A lidar sits on top of a robot's mast. Its lead leaves downward, hangs in a loop outside, and must then go back inside the mast. This part stands between mast and lidar.

Datum: the mast's top face, on its axis; x ahead, y to the left.

- The mast's top is 42 mm across with a 22 mm bore. Four M4 screws come up through it on a 31 mm circle at 45°, and project 11 mm.
- The lidar weighs 1 kg and is 108 mm across and 108 mm high. It has three M4 threads, 8 mm deep, on a 94 mm circle, the first straight ahead.
- Its lead leaves through a gland, 11 mm across and 14 mm long, at (−38, −12).
- The returning lead is 8 mm thick, and comes from behind through a rubber grommet that needs a 13 mm hole.
- The lidar's base must be 80 to 100 mm above the datum.
- Jolts of 3 g; rain. 50 a year.

The load is small: 30 N at the lidar's middle makes about 4 N m at the foot. So the screws and the leads set the sizes. I turn the part from 6061-T6 and anodise it against the rain.

The column is 42 mm across with a 22 mm bore, to continue the mast. That wall holds four M4 threads, 12 mm deep. The grommet's 13 mm hole enters from behind, 12 mm up, and passes between two of them with about 2.5 mm to spare.

At the top a disc, 108 mm across and 7 mm thick, supports the lidar's whole base. Three screws come up through it. A 12 mm hole lets the gland through, so 7 mm of it stands out below. With the disc 90 mm up, the lead has room to turn down beside the column.

A 12 mm radius joins column and disc. It ends 33 mm from the axis, just short of the gland's hole.

The part in build123d (millimetres):

```python
"""Lidar pedestal."""

from types import SimpleNamespace as Sizes
from build123d import *

PITCH = {2.5: 0.45, 3: 0.5, 4: 0.7, 5: 0.8, 6: 1, 8: 1.25, 10: 1, 16: 1.5}  # M10 and M16 are fine
CLEAR = {2.5: 2.9, 3: 3.4, 4: 4.5, 5: 5.5, 6: 6.6, 8: 9}
CAP_HEAD = {2.5: (4.5, 2), 3: (5.5, 2.5), 4: (7, 3), 5: (8.5, 4), 6: (10, 5), 8: (13, 6)}  # ISO 4762: head, key
GROMMET_D = 13
PEDESTAL_D = 42
PEDESTAL_PCD = 31
PEDESTAL_H = 90
PEDESTAL_BORE = 22
LIDAR_D = 108
LIDAR_PCD = 94
DOWN = (Align.CENTER, Align.CENTER, Align.MAX)
FLIP = Rot(180, 0, 0)


class Round(float):
    """A corner's radius."""


def profile(*corners):
    """Half a section about z from corners (diameter, z); a third number chamfers that corner, and a Round rounds it."""
    points, rounds = [], []
    for before, corner, after in zip(corners[-1:] + corners, corners, corners[1:] + corners):
        here = Vector(corner[0] / 2, corner[1])
        if len(corner) == 2:
            points.append(here)
        elif isinstance(corner[2], Round):
            points.append(here)
            rounds.append((here, corner[2]))
        else:
            points += [here + (Vector(c[0] / 2, c[1]) - here).normalized() * corner[2] for c in (before, after)]
    with BuildSketch(Plane.XZ, mode=Mode.PRIVATE) as sketch:
        with BuildLine():
            Polyline(points, close=True)
        make_face()
        for here, radius in rounds:
            fillet(sketch.vertices().sort_by_distance(here)[0], radius)
    return sketch.sketch


def circle_of(pcd, count, z=0, start=0):
    return [Rot(0, 0, start + 360 * k / count) * Pos(pcd / 2, 0, z) for k in range(count)]


HOLE_TABLE = []  # each hole as it is drawn, for the drilling lists


def plunge(places, d, depth, above=0):
    with Locations(*[p * Pos(0, 0, above) for p in places]):
        Cylinder(d / 2, depth + above, align=DOWN, mode=Mode.SUBTRACT)


def bore(places, d, depth, above=0, **more):
    plunge(places, d, depth, above)
    HOLE_TABLE.extend(Sizes(**{"place": p * Pos(0, 0, above), "d": d, "depth": depth + above, "tap": 0, "sink": 0, "flat": False, **more}) for p in places)


def counterbore(places, d, depth, above=0):
    bore(places, d, depth, above, flat=True)


def tapped(places, m, depth, through=False, under=3):
    """Threads; a blind one has so many pitches of tap drill under it."""
    plunge(places, m, depth)
    bore(places, round(m - PITCH[m] + 0.01, 1), depth + (0 if through else under * PITCH[m]), tap=m, thread=depth)


def drilled(places, m, depth, head=0):
    bore(places, CLEAR[m], depth)
    if head:
        counterbore(places, CAP_HEAD[m][0] + 1, head)


AFT = Rot(0, -90, 0)
PEDESTAL_PORT, LIDAR_LEAD = Pos(-PEDESTAL_D / 2, 0, 12) * AFT, (-38, -12)

with BuildPart() as pedestal:
    revolve(profile((PEDESTAL_BORE, 0), (PEDESTAL_D, 0), (PEDESTAL_D, PEDESTAL_H - 7, Round(12)), (LIDAR_D, PEDESTAL_H - 7, 1), (LIDAR_D, PEDESTAL_H), (PEDESTAL_BORE, PEDESTAL_H)), Axis.Z)
    tapped([p * FLIP for p in circle_of(PEDESTAL_PCD, 4, 0, 45)], 4, 12)
    drilled(circle_of(LIDAR_PCD, 3, PEDESTAL_H), 4, 7)
    bore([Pos(*LIDAR_LEAD, PEDESTAL_H)], 12, 7)
    bore([PEDESTAL_PORT], GROMMET_D, 14)

result = pedestal.part
```
